- Turns a camera's pan spindle from a small gearmotor, and marks its home position.
- Datum: spindle axis and the underside of the lower bearing's inner ring, which is 32 mm across; distances downward.
- Spindle: 25 mm diameter, with a 3 × 3 × 10 key. A lock nut below clamps everything up against the bearing, with its face at 20.5.
- Pinion: module 1.5, 18 teeth, 54 mm away, with its teeth from 11.5 to 20.5.
- An M8 inductive switch points down at 35 mm radius, with its tip at 10. At home it stands 242 degrees counter-clockwise from the spindle's key, seen from above. A bracket above reaches down to 6.
- 5 N m at the spindle, 10 degrees a second, endless turning in both directions.
- Greased, inside a closed pot.
- 120 a year.

The centre distance settles the teeth: 1.5 × (18 + N) / 2 = 54 gives N = 54, a 3:1 reduction. At 40.5 mm pitch radius, 5 N m is 123 N on a tooth. Over the pinion's 9 mm face that means some 23 MPa at the root, which C45 carries easily. The blank is turned, the teeth are hobbed with 0.15 mm of play, and the grease keeps off rust.

The hub is 31 mm across, just under the bearing's inner ring, so it presses on that ring alone. With a total length of 20.5 mm it fills the space between bearing and nut and sets the gear's height without a spacer. The gear is 9.5 mm thick, half a millimetre more than the pinion, so its upper face lies at 11 and leaves 1 mm to the switch.

The home mark is a slot 12 mm wide and 3 mm deep, milled into the gear's upper face from the rim in to 29 mm radius. The switch sees steel everywhere else, and nothing stands up that could strike it. A common flush M8 switch, rated for 1.5 mm, is sure of steel only up to 1.2 mm; a gear as thin as the pinion would lie 1.5 mm away. The switch's face is 8 mm across, so a 5 mm hole would clear only 39% of it. Over the slot, the steel below the whole face is 4 mm away, and such a switch lets go by 2.2 mm at the latest. The teeth that the slot crosses keep 6.5 mm of their width, which makes some 32 MPa at the root. The slot's edge splits one tooth: beside the slot 1.4 mm of its root is left, which sees some 120 MPa, and C45 carries that too. The slot is deburred before the wheel is fitted. A 3 mm keyway runs through the 25 mm bore.

The part in build123d (millimetres):

```python
"""Pan wheel. z = 0 is its lower face, on the lock nut, and z points up; the brief's datum, under the bearing, is at z = 20.5. The key lies on +x."""

from math import acos, atan2, cos, degrees, pi, radians, sin, tan
from build123d import *

SIDES = (1, -1)  # left, right
SPUR_M = 1.5
PAN_TEETH = 54
SPUR_FACE = 9.5  # the pinion has 9; the rest brings the steel within 1 mm of the switch
SPUR_PLAY = 0.15
UP, DOWN = (Align.CENTER, Align.CENTER, Align.MIN), (Align.CENTER, Align.CENTER, Align.MAX)
CUT = Mode.SUBTRACT


def turned_by(spot, angle):
    return (spot[0] * cos(radians(angle)) - spot[1] * sin(radians(angle)), spot[0] * sin(radians(angle)) + spot[1] * cos(radians(angle)))


def holes(plane, spots, d, depth, mode=CUT):
    """Flat-bottomed holes that go in against the plane's normal; with Mode.ADD, bosses."""
    with Locations(*[Location(plane) * Pos(*spot) for spot in spots]):
        Cylinder(d / 2, depth, align=DOWN, mode=mode)


def slots(spots, length, width, plane=Plane.XY, angle=0):
    with BuildSketch(plane) as sketch:
        with Locations(*spots):
            SlotOverall(length, width, rotation=angle)
    return sketch.sketch


def keyway(width, reach, z0, z1):
    with Locations((reach / 2, 0, z0)):
        Box(reach, width, z1 - z0, align=UP, mode=CUT)


def teeth(module, count, play, z, helix=0, turn=0):
    """An involute gear of 20 degrees, with a tooth on +x."""
    slant = cos(radians(helix))
    pitch, angle = module * count / 2 / slant, atan2(tan(radians(20)), slant)
    base, tip, root = pitch * cos(angle), pitch + module, pitch - 1.25 * module

    def spot(r, tooth, side):
        roll = acos(min(base / r, 1))
        half = (pi / 2 - play / (2 * module)) / count + tan(angle) - angle - tan(roll) + roll
        return turned_by((r, 0), turn + 360 * tooth / count + side * degrees(half))

    low = max(root, base)
    with BuildSketch(Plane.XY.offset(z)) as sketch:
        with BuildLine():
            for k in range(count):
                for side in SIDES:
                    ThreePointArc(*[spot(r, k, side) for r in (low, 0.55 * low + 0.45 * tip, tip)])
                    if low > root:
                        Line(spot(root, k, side), spot(low, k, side))
                RadiusArc(spot(tip, k, 1), spot(tip, k, -1), tip)
                RadiusArc(spot(root, k + 1, -1), spot(root, k, 1), root)
        make_face()
    return sketch.sketch


PAN_WHEEL = (PAN_TEETH, 31, 20.5, 25)


def spur(count, hub, end, bore):
    extrude(teeth(SPUR_M, count, SPUR_PLAY, 0), SPUR_FACE)
    Cylinder(hub / 2, end, align=UP)
    holes(Plane.XY.offset(end), [(0, 0)], bore, end)


HOME_TURN = 242
HOME_SLOT = (24, 12)  # length and width: from 29 mm radius out past the rim
HOME_DEPTH = 3
HOME_AT = turned_by((29 + HOME_SLOT[0] / 2, 0), HOME_TURN)

with BuildPart() as part:
    spur(*PAN_WHEEL)
    keyway(3, 13.9, 0, PAN_WHEEL[2])
    extrude(slots([HOME_AT], *HOME_SLOT, Plane.XY.offset(SPUR_FACE), HOME_TURN), -HOME_DEPTH, mode=CUT)  # the home mark

result = part.part
```
